- Holds one wheel's gearmotor under the chassis of a 48 kg robot, left or right.
- Datum: floor under the axle; x outboard from the robot's middle, y along travel.
- Gearbox: 52 mm across, axis at z 70, face at x 120, looking outboard. Pilot 28 mm, four M5 threads on a 42 mm circle.
- Wheel: 140 mm, from x 129 to 163.
- Chassis: 3 mm plate, underside at z 156, with 5.5 mm holes at x 84 and 106, y ±50, reached from above.
- A frame post stands on the chassis at x 100, 83.5 mm ahead of the axle, with an M6 thread in its foot, reached from below.
- Loads: 235 N upward at the wheel's middle, 118 N sideways at the floor, 6 N·m of drive torque.
- Wet floor, detergent. 4,000 a year.

An angle of 4 mm steel does this with one bend and no tooling: laser cut, bent, tapped, tumbled and zinc plated against the wet.

The upright web lies between gearbox and wheel, from x 120 to 124, 5 mm clear of the wheel. It has a 28.2 mm hole for the pilot and four clearance holes. The flange reaches inboard to x 76 under the chassis, and its four holes are tapped M5, so screws come from above without nuts.

Side push and wheel load add up to 118 N x 148 mm + 235 N x 24 mm = 23 N·m near the bend. There the web is 192 mm long: 23,000 / (192 x 4² / 6) = 45 MPa, against a yield of 235. Lower down it tapers to the gearbox and ends 6 mm below it.

The post's M6 hole is repeated at y ±83.5. Turned half round, the same piece serves the other side.

The part in build123d (millimetres):

```python
"""Drive bracket. Carries a gearmotor, and a rear post above it. Its origin lies under the middle of the axle."""

import math
from build123d import *

UP = (0, 0, 1)
LEFT = (1, 0, 0)
REAR = (0, 1, 0)
SIDES = (-1, 1)  # right, left
CLEAR = {3: 3.4, 4: 4.5, 5: 5.5, 6: 6.6, 2.9: 3.3, 3.5: 4}  # clearance hole for each screw
CHASSIS_Z = 156
CHASSIS_T = 3
CHASSIS_TOP = CHASSIS_Z + CHASSIS_T
POSTS = ((-100, -5.5), (100, -5.5), (-40, -135), (40, -135))
WHEEL_D = 140
AXLE_Y = 78
AXLE_Z = WHEEL_D / 2
BRACKET_X, BRACKET_T, BRACKET_FLANGE, BRACKET_HALF = 124, 4, 48, 96
GEARBOX_D = 52
GEARBOX_PILOT = 28
GEARBOX_PCD = 42


def at(origin, z=UP, x=None):
    """A place whose z axis points the given way."""
    return Plane(origin, x_dir=x or (REAR if abs(Vector(z).normalized().X) > 0.9 else LEFT), z_dir=z).location


def spots(points, z, way=UP):
    return [at((x, y, z), way) for x, y in points]


def four(x, y, centre=(0, 0)):
    return [(centre[0] + i * x, centre[1] + j * y) for i in SIDES for j in SIDES]


def symmetric(*points):
    """An outline from its half at +x."""
    return [*points, *[(-x, *rest) for x, *rest in points[::-1]]]


def circle_of(place, d, count, start=0):
    return [place * Rot(0, 0, start + 360 * k / count) * Pos(d / 2, 0, 0) for k in range(count)]


def outline(points):
    """A flat face from corners (x, y) or (x, y, radius)."""
    corners, edges = [], []
    for before, (x, y, *r), after in zip([points[-1], *points], points, [*points[1:], points[0]]):
        p = Vector(x, y)
        a, b = (Vector(*before[:2]) - p).normalized(), (Vector(*after[:2]) - p).normalized()
        half = math.radians(a.get_angle(b)) / 2
        corners.append((p + a * (r[0] / math.tan(half)), p + (a + b).normalized() * (r[0] / math.sin(half) - r[0]), p + b * (r[0] / math.tan(half))) if r and r[0] > 0 else (p,))
    for corner, following in zip(corners, [*corners[1:], corners[0]]):
        if len(corner) == 3:
            edges.append(Edge.make_three_point_arc(*corner))
        if (following[0] - corner[-1]).length > 1e-6:
            edges.append(Edge.make_line(corner[-1], following[0]))
    return Face(Wire(edges))


def moved_corners(points, by):
    """The corners of a line moved to its left, and the way that it turns at each."""
    for before, point, after in zip([points[-1], *points], points, [*points[1:], points[0]]):
        p = Vector(*point[:2])
        a, b = (p - Vector(*before[:2])).normalized(), (Vector(*after[:2]) - p).normalized()
        q = p + Vector(-a.Y - b.Y, a.X + b.X) * (by / (1 + a.dot(b)))
        yield q.X, q.Y, math.copysign(1, a.cross(b).Z)


def folded(points, t, r):
    """The section of a sheet of thickness t about a middle line, with bends of inside radius r."""
    def side(line):
        ends = [Vector(*p) + Vector(a[1] - b[1], b[0] - a[0]).normalized() * (t / 2) for p, a, b in ((line[0], *line[:2]), (line[-1], *line[-2:]))]
        padded = [*line, (line[-1][0] + 1.7, line[-1][1] + 2.9)]
        bends = [(x, y, r if turn > 0 else r + t) for x, y, turn in list(moved_corners(padded, t / 2))[1:-2]]
        return [(ends[0].X, ends[0].Y), *bends, (ends[1].X, ends[1].Y)]
    return side(points) + side(points[::-1])


def level(on, z):
    """A plane or a place, moved so far along its z axis."""
    return (on.location if isinstance(on, Plane) else on) * Pos(0, 0, z)


def prism(points, z0, z1, on=Plane.XY):
    way = level(on, z1).position - level(on, z0).position
    return extrude(level(on, z0) * outline(points), amount=way.length, dir=way.normalized(), mode=Mode.PRIVATE).solid()


def rod(d, z0, z1, on=Location(), draft=0):
    """A cylinder from z0 to z1 of a place; with draft it narrows toward z1."""
    base = Plane((0, 0, z0), z_dir=(0, 0, z1 - z0))
    return on * (Solid.make_cone(d / 2, d / 2 - draft * abs(z1 - z0), abs(z1 - z0), base) if draft else Solid.make_cylinder(d / 2, abs(z1 - z0), base))


def cut(*solids):
    add(list(solids), mode=Mode.SUBTRACT)


def keep(solid):
    add(solid, mode=Mode.INTERSECT)


def holes(places, d, z0=1, z1=-12):
    """Holes along the z axis of each place."""
    cut(*[rod(d, z0, z1, place) for place in places])


BRACKET_HOLES = four(11, 50, (BRACKET_X - 29, 0))

t, low = BRACKET_T, AXLE_Z - GEARBOX_D / 2 - 6
section = folded([(BRACKET_X - BRACKET_FLANGE, CHASSIS_Z - t / 2), (BRACKET_X - t / 2, CHASSIS_Z - t / 2), (BRACKET_X - t / 2, low)], t, t)
gearbox = at((BRACKET_X, 0, AXLE_Z), LEFT, UP)
with BuildPart() as bracket:
    add(prism(section, -BRACKET_HALF, BRACKET_HALF, Plane.XZ))
    keep(prism(symmetric((30, low, 16), (BRACKET_HALF, CHASSIS_Z - 26, 10), (BRACKET_HALF, CHASSIS_TOP)), 0, 130, Plane.YZ))
    holes([gearbox], GEARBOX_PILOT + 0.2)
    cut(*[rod(CLEAR[5], 1, -6, place) for place in circle_of(gearbox, GEARBOX_PCD, 4, 45)])
    holes(spots(BRACKET_HOLES, CHASSIS_Z), 5, 1, -5)
    holes(spots([(POSTS[1][0], side * (AXLE_Y - POSTS[1][1])) for side in SIDES], CHASSIS_Z), CLEAR[6], 1, -5)

result = bracket.part
```
